A toy robot, 270 mm tall, wears a coloured belt round its white waist. This is the front half. The power button sits in its buckle.

Datum: the button's axis, and the side seam of the body.

- The waist behind it is 27 mm deep from the seam and 55 mm wide. Its section is a little fuller than an ellipse (power 2.9).
- The waist has two 2.7 mm holes, 14 mm to each side and 1.7 mm below the axis.
- The button is 9 mm across, ends 32 mm from the seam and moves in by 0.6 mm. It must never bind, and must stay easy to press.
- A raised hip band runs round the body below the belt. At the seam its top edge is 9.4 mm below the axis.
- The rear half meets this one at the seam.
- The colour must survive years of handling. There is no load beyond a child's grip.
- 200,000 a year.

The colour has to last, so the belt is moulded through in blue ABS rather than painted. A half belt draws straight off its core, forward from the seam, with no slides.

Its inside follows the waist with a 0.05 mm gap for glue. Two 2.6 mm pegs enter the waist's holes and place the belt while the glue sets. In front it is about 2.4 mm thick. It is 10 mm high at the seam and, with its drafted and rounded edges, about 7 mm in front. It hangs about 4 mm lower at the flanks, where it clears the hip band by about 0.2 mm.

The buckle is a round boss of 13.6 mm that ends 30.8 mm from the seam. The button therefore stands 1.2 mm proud, and still 0.6 mm when pressed. The bore starts at about 9.5 mm and widens outward by 1° a side, which gives the button play and the mould's pin its draft. Shallow grooves on the face are decoration.

CAD program (FreeCAD, mm):

```python
"""Belt front.

Y is the height above the floor, so the button's axis lies at x = 0, y = 164. Z runs forward from the seam at z = 0.
"""

import math

import FreeCAD as App
import Part
from FreeCAD import Vector

DRAFT = 1
SKIN_DRAFT = 1.5
SKIRT = 0.6  # a skin runs this far past its parting
ROOF = 40  # bosses and ribs run up until they meet the shell
PLAY = 0.3  # added to the button's diameter at the narrow end of the bore's cone
GLUE_GAP = 0.05
LINE_WIDTH, LINE_DEPTH = 0.9, 0.25  # engraved panel lines
PEG_D = 2.6  # the belt's pegs
LEFT, RIGHT = 1, -1
FUZZ = 1e-7  # kept tight, as the mould's blocks are far larger than the belt


def ease(t):
    t = min(max(t, 0), 1)
    return t * t * (3 - 2 * t)


def arched(drop):
    """Belt and hip band hang lower at the sides."""
    return lambda x, y, z: (x, y - drop * ease(abs(x) / 33), z)


SKINS = {
    "waist": dict(rows=[(151, -27, 27, 26, 2.9), (164, -27.5, 27.5, 27, 2.9), (184, -30, 30, 26.5, 2.9)],
                  ends=((3, 2.5, 3), (3, 3, 3)), warp=arched(1.5)),
    "belt": dict(rows=[(159, -29.5, 29.5, 29.5, 2.9), (169, -29.5, 29.5, 29.5, 2.9)],
                 ends=((3, 1.2, 4), (3, 1.2, 4)), warp=arched(4.5)),
}
BELT_LINES = [[(x, y - drop, z) for x, drop, z in ((7.4, 0.6, 29), (14, 1.7, 27.6), (20.8, 3.1, 24.6))] for y in (162, 166)] + [[(22, 164.6, 23), (22, 160.7, 23.6), (22, 156.8, 23)]]
POWER = (0, 164)
POWER_D = 9
BUCKLE_D = 13.6
BUCKLE_TOP = 30.8
BELT_PEGS, BELT_PEG_Z = [(s * 14, 162.3) for s in (LEFT, RIGHT)], 22.5


def between(rows, y):
    """The row at y, on curves that pass through the given rows and never overshoot them."""
    k = min(max(sum(r[0] <= y for r in rows) - 1, 0), len(rows) - 2)

    def slope(i, c):
        p, q = ((rows[j + 1][c] - rows[j][c]) / (rows[j + 1][0] - rows[j][0]) for j in (max(i - 1, 0), min(i, len(rows) - 2)))
        return 2 * p * q / (p + q) if p * q > 0 else 0

    h = rows[k + 1][0] - rows[k][0]
    t = (y - rows[k][0]) / h
    return [(1 + 2 * t) * (1 - t) ** 2 * a + t * (1 - t) ** 2 * h * slope(k, c) + t * t * (3 - 2 * t) * b + t * t * (t - 1) * h * slope(k + 1, c)
            for c, (a, b) in enumerate(zip(rows[k], rows[k + 1]))]


def spaced(line, count, bend):
    """Points picked along a fine line, at steps that shorten gently where it turns."""
    ways = [[b - a for a, b in zip(p, q)] for p, q in zip(line, line[1:])]
    steps = [math.hypot(*w) for w in ways]
    units = [[v / s for v in w] for w, s in zip(ways, steps)]
    run = [0]
    for step in steps:
        run.append(run[-1] + step)
    turns = [(run[k + 1], math.dist(units[k], units[k + 1])) for k in range(len(ways) - 1)]
    run = [s + bend * sum(t * math.tanh((s - at) / 3) for at, t in turns) / 2 for s in run]
    points = []
    for k in range(count + 1):
        s = run[0] + (run[-1] - run[0]) * k / count
        i = min(sum(r <= s for r in run), len(ways)) - 1
        points.append([a + v * (s - run[i]) / (run[i + 1] - run[i]) for a, v in zip(line[i], ways[i])])
    return points


def sections(name, wall):
    """The cross-sections of the front half of a sculpted body, wall inside its skin, each as a list of points."""
    shape = SKINS[name]
    rows, warp, lean = shape["rows"], shape["warp"], math.tan(math.radians(SKIN_DRAFT))

    def row(y, share=1.0, narrowing=0.0):
        _, x0, x1, z, n = between(rows, y)
        k = [wall * math.hypot(1, (b - a) / 2) for a, b in zip(between(rows, y - 1), between(rows, y + 1))]
        inset = max(narrowing - wall, 1) * (1 - share)
        return [y, x0 + k[1] + inset, x1 - k[2] - inset, (z - k[3] + SKIRT) * share, n]

    def end(y, way, depth, narrowing, full):
        depth = max(depth - wall, 1.2)
        tilt = min(lean * row(y)[3] / depth, 0.6)
        shares = [math.sin(k * math.pi / 120) for k in range(60)]
        return [row(y + way * depth * (tilt * f + (1 - tilt) * (1 - (1 - f**full) ** (1 / full))), f, narrowing) for f in shares], y + way * depth

    (first, a), (last, b) = end(rows[0][0] + wall, 1, *shape["ends"][0]), end(rows[-1][0] - wall, -1, *shape["ends"][1])
    out, turns = [], [k * math.pi / 80 for k in range(81)]
    for y, x0, x1, z, n in spaced(first + [row(a + (b - a) * k / 60) for k in range(61)] + last[::-1], 28, 10):
        rise = [0, *(math.sin(t) ** (2 / n) for t in turns[1:-1]), 0]
        arc = [((x0 + x1) / 2 + ((x1 - x0) / 2 - lean * z * r) * math.copysign(abs(math.cos(t)) ** (2 / n), math.cos(t)), z * r) for t, r in zip(turns, rise)]
        out.append([Vector(*warp(x, y, h)) - Vector(0, 0, SKIRT) for x, h in spaced(arc, 22, 0.25 * z)])
    return out


def spline_surface(net):
    """A cubic spline surface on this control net: unlike a loft it never bulges, and so keeps its draft."""
    knots, mults = [], []
    for count in (len(net), len(net[0])):
        spans = count - 3
        knots.append([k / spans for k in range(spans + 1)])
        mults.append([4] + [1] * (spans - 1) + [4])
    spline = Part.BSplineSurface()
    spline.buildFromPolesMultsKnots(net, mults[0], mults[1], knots[0], knots[1], False, False, 3, 3)
    return spline


def sewn_solid(faces):
    """The solid within these faces, with its shell facing outward."""
    sewn = Part.makeCompound(faces)
    sewn.sewShape()
    shell = sewn.Shells[0]
    solid = Part.Solid(shell)
    if solid.Orientation == "Reversed":
        shell.reverse()
        solid = Part.Solid(shell)
    return solid


def skin(surface):
    """One half of a sculpted body as a solid that lies on its parting."""
    dome = surface.toShape()
    floor = Part.makeFace([dome.OuterWire], "Part::FaceMakerBullseye")
    return sewn_solid([dome, floor])


def panel_line(surface, points):
    """The cutter of a shallow round groove that follows the points over a surface."""
    curve = Part.BSplineCurve()
    curve.interpolate([Vector(*p) for p in points])
    rough = curve.toShape()
    count = max(round(rough.Length / 1.5), 4)
    spots = [surface.projectPoint(p, "LowerDistanceParameters") for p in rough.discretize(count + 1)]
    positions = [surface.value(u, v) for u, v in spots]
    net = []
    for k, (position, spot) in enumerate(zip(positions, spots)):
        up = surface.normal(*spot)
        up = up * math.copysign(1, up.z)
        side = (positions[min(k + 1, count)] - positions[max(k - 1, 0)]).cross(up).normalize()
        net.append([position + side * (u * LINE_WIDTH) + up * (v * LINE_DEPTH) for u, v in ((-0.85, 2), (-0.33, -2), (0.33, -2), (0.85, 2))])
    lid = [[row[0] + (row[3] - row[0]) * (j / 3) for j in range(4)] for row in net]
    faces = [spline_surface(net).toShape(), spline_surface(lid).toShape()]
    for row in (net[0], net[-1]):
        arc = Part.BezierCurve()
        arc.setPoles(row)
        faces.append(Part.Face(Part.Wire([arc.toShape(), Part.LineSegment(row[3], row[0]).toShape()])))
    return sewn_solid(faces)


def flipped(points):
    return [(-x, *rest) for x, *rest in points]


def slope(height, draft=DRAFT):
    return abs(height) * math.tan(math.radians(draft))


def rod(at, z0, z1, d):
    return Part.makeCylinder(d / 2, z1 - z0, Vector(*at, z0))


def pin(at, z0, z1, d):
    """A round boss or core pin: d across at z0, wider toward z1."""
    base = Vector(*at, z0)
    cone = Part.makeCone(d / 2, d / 2 + slope(z1 - z0), z1 - z0, base)
    # the cone's seam stays clear of the X and Y directions
    return cone.rotated(base, Vector(0, 0, 1), math.degrees(math.atan2(0.8, 0.6)))


def turned(profile, at):
    """A solid of revolution about Z through at; the profile is (along, radius)."""
    points = [Vector(at[0] + r, at[1], a) for a, r in profile]
    face = Part.Face(Part.makePolygon(points + points[:1]))
    return face.revolve(Vector(*at, 0), Vector(0, 0, 1), 360)


def below(z=0.0, reach=300):
    """The mould's steel under the parting."""
    return Part.makeBox(2 * reach, 2 * reach, reach / 4, Vector(-reach, -reach, z - reach / 4))


def stock():
    """A slab behind the parting. Nothing of the belt crosses the parting, so below() takes all of it away."""
    return below(-SKIRT / 2, 240)


def belt_outside():
    surface = spline_surface(sections("belt", 0.0))
    outside = stock().fuse([skin(surface)], FUZZ)
    r = BUCKLE_D / 2
    lines = BELT_LINES + [flipped(line) for line in BELT_LINES]
    outside = outside.cut([panel_line(surface, line) for line in lines], FUZZ)
    buckle = turned([(22, 0), (22, r + 0.2), (BUCKLE_TOP - 0.9, r), (BUCKLE_TOP, r - 0.9), (BUCKLE_TOP, 0)], POWER)
    outside = outside.fuse([buckle], FUZZ)
    return outside.cut([pin(POWER, 20, ROOF, POWER_D + PLAY)], FUZZ)


def belt_inside():
    waist = skin(spline_surface(sections("waist", -GLUE_GAP)))
    inside = below().fuse([waist], FUZZ)
    return inside.cut([rod(at, BELT_PEG_Z, ROOF, PEG_D) for at in BELT_PEGS], FUZZ)


result = belt_outside().cut([belt_inside()], FUZZ)
Part.show(result)
```
